A NEMA 23 stepper has to stand on a router's polyethylene beam and turn a lead screw through a coupling. You design what holds it. We need one a year.

Datum: the beam's top, under the middle of the motor's face; x points from the face into the motor. The shaft's axis is at z 36.8 mm. The face is 56.4 mm square, with a 38.1 mm pilot and four plain 5 mm holes on a 47.14 mm square, through a 4.5 mm flange. M4 x 25 screws enter them from behind and take their nuts on the bracket's side. The beam ends at x 8 and has 2.7 mm pilots for 3.5 mm screws at x −13, y ±20. The coupling, 15 mm across, fills x −38 to −6 round the axis, and an end plate stands at x −39.3.

The motor weighs 0.55 kg, with its weight about 28 mm behind the face, and gives up to 0.5 N m. Its face may pass 80 °C.

A motor this hot calls for a metal bracket. One folded angle of 3.04 mm aluminium does it: laser-cut, bent once, with the screw holes drilled in a jig afterwards.

The angle keeps its shape when hot, but it doesn't keep the heat from the beam. Aluminium conducts so well that the foot runs within a few degrees of the motor's face, and at 80 °C polyethylene creeps and the screws lose their grip. So the beam's designer is asked to cut it from polypropylene, which is good for about 100 °C, at the same 444 x 130 x 12.7 mm and with the same holes. The bracket fits that beam as it is, and isn't to be screwed to a polyethylene one.

The loads are small. The motor's weight gives 5.4 N x 28 mm = 0.15 N m. Its torque, 0.5 N m over foot screws 40 mm apart, puts 12.5 N on each. The weight also tips the foot about the start of its bend, 6.8 mm in front of the face and only 6.2 mm from the screws: 5.4 N x 34.8 mm / 6.2 mm = 30 N, or 15 N on each. The worse screw is pulled with about 28 N, which is still little for its size.

The upright is 58 mm wide and 66 mm high, so it backs the whole motor face. A 38.3 mm hole centres the motor on its pilot. The foot points away from the motor, under the coupling, and ends at x −24, well short of the end plate. Its screws stand at y ±20, outside the coupling, so a driver reaches them from above while the motor is off. Screw the foot down first: the motor's screws then reach to x −20.5, over the heads of these.

The inside bend radius is 3.8 mm. The bend ends 6.8 mm up, below the nuts of the lower motor screws at z 13.2.

CAD program (OpenSCAD, mm):

```openscad
// Motor bracket. Carries the stepper; origin on the beam, under the middle of the motor's face.

$fn = 96;
eps = 0.01;

SIDES = [-1, 1];
PLATE = 12.7;
SHEET = 3.04;
WIDE_BEND_R = 3.8;  // inside radius of the bend
CLEAR_ST35 = 3.8;
CLEAR_M4 = 4.5;
MOTOR_PILOT_D = 38.1;
MOTOR_HOLES = 47.14;
MOTOR_SEAT_D = MOTOR_PILOT_D + 0.2;
BEAM_Z = 52.5;
BEAM_TOP = BEAM_Z + PLATE;
// the lead screw's axis; like BEAM_Z and BRACKET_X, from the router's own origin
SHAFT_Y = 96;
CROSS_Z = 102;
BRACKET_X = 176;
BRACKET_W = 58;
BRACKET_FOOT = 24;
BRACKET_H = 66;
BRACKET_SCREW_X = 163;
BRACKET_SCREW_Y = 20;

// Holes down through a sheet whose upper face is at z = 0.
module holes(points, d, depth) {
    for (point = points)
        translate([point[0], point[1], -depth - eps])
            cylinder(d = d, h = depth + 2 * eps);
}

// The four screws of a NEMA 23 face whose middle is centre.
function motor_holes(centre) =
    [for (u = SIDES, v = SIDES) centre + [u, v] * MOTOR_HOLES / 2];

function arc(centre, r, from, to, steps = $fn / 4) =
    [for (i = [0 : steps])
        let (a = from + (to - from) * i / steps)
        centre + r * [cos(a), sin(a)]];

// The section of a sheet with a foot along -x and a wall up from it, its outer faces on the axes.
module folded(foot, height, t, radius) {
    bend = [-radius - t, radius + t];
    polygon(concat(
        [[-foot, 0]],
        arc(bend, radius + t, -90, 0),
        [[0, height], [-t, height]],
        arc(bend, radius, 0, -90),
        [[-foot, t]]
    ));
}

BRACKET_SCREWS = [for (side = SIDES) [BRACKET_SCREW_X, SHAFT_Y + side * BRACKET_SCREW_Y]];

module bracket() {
    motor = [0, CROSS_Z - BEAM_TOP];
    difference() {
        rotate([90, 0, 0])
            linear_extrude(BRACKET_W, center = true)
                folded(BRACKET_FOOT, BRACKET_H, SHEET, WIDE_BEND_R);
        rotate([90, 0, 90]) {
            holes([motor], MOTOR_SEAT_D, SHEET);  // NEMA 23 pilot
            holes(motor_holes(motor), CLEAR_M4, SHEET);
        }
        translate([0, 0, SHEET])
            holes([for (p = BRACKET_SCREWS) p - [BRACKET_X, SHAFT_Y]], CLEAR_ST35, SHEET);
    }
}

bracket();
```
